- Takes mixed process gas from the outlet valve on a cabinet's front panel to a bulkhead in its rear panel.
- Datum: the tube stop in the valve's fitting, which opens sideways, to the right as seen from the front.
- The bulkhead's tube stop lies 45 mm to the right and 582.8 mm to the rear, at the same height. Its fitting opens forwards.
- Both fittings are for 1/4 inch (6.35 mm) tube with ferrules and take in 15 mm of straight tube.
- The rear panel is fitted after the piping, moving forwards, and its bulkhead must slide onto the tube.
- Nothing in between offers a support.
- Hydrogen, nitrogen and argon at room temperature, normally at most 20 kPa over air. As a gas line it must still pass a 2.5 MPa proof test, and it must not soil the gas.
- One per cabinet, 100 a year.

The valve opens sideways and the bulkhead faces forwards, at one height, so a single 90° bend joins them. The short leg is 45 mm. With a bend radius of 14.3 mm it keeps 30.7 mm straight, of which the fitting takes 15. The long leg of 582.8 mm lies along the path of the rear panel, so the bulkhead slides onto it.

- **Tube:** 304, 6.35 mm outside with a 0.9 mm wall, bent from a 622 mm length and passivated to keep the gas clean.
- **Pressure:** 2.5 × 4.55 / (2 × 0.9) = 6.3 MPa in the proof test.
- **Sag:** the long leg weighs 0.0012 N/mm. Resting on its ends it sags 5 × 0.0012 × 583⁴ / (384 × 193,000 × 58.7) = 0.16 mm, so it needs no clip.

A bent tube also saves the elbow fitting that two straight lengths would need, with its two extra joints.

The part in CadQuery (millimetres):

```python
"""Outlet tube."""

import cadquery as cq

T12 = 1.21
GAS_D = 610
OUTLET_VALVE_X = -237
VALVE_SIDE = 19
VALVE_FLAT = 13
GAS_TUBE, GAS_WALL, GAS_BEND = 6.35, 0.9, 14.3  # 1/4 inch tube
TUBE_STOP = 7
OUTLET_X = OUTLET_VALVE_X + 65
TUBE_REAR_Y = GAS_D / 2 - T12 - TUBE_STOP

OUTLET_LINE = (
    OUTLET_X - OUTLET_VALVE_X - VALVE_FLAT - TUBE_STOP,
    TUBE_REAR_Y + GAS_D / 2 - VALVE_SIDE,
)

path = (
    cq.Workplane("XY")
    .lineTo(OUTLET_LINE[0] - GAS_BEND, 0)
    .tangentArcPoint((GAS_BEND, GAS_BEND), relative=True)
    .lineTo(*OUTLET_LINE)
    .wire()
)

result = (
    cq.Workplane("YZ")
    .circle(GAS_TUBE / 2)
    .circle(GAS_TUBE / 2 - GAS_WALL)
    .sweep(path)
)
```
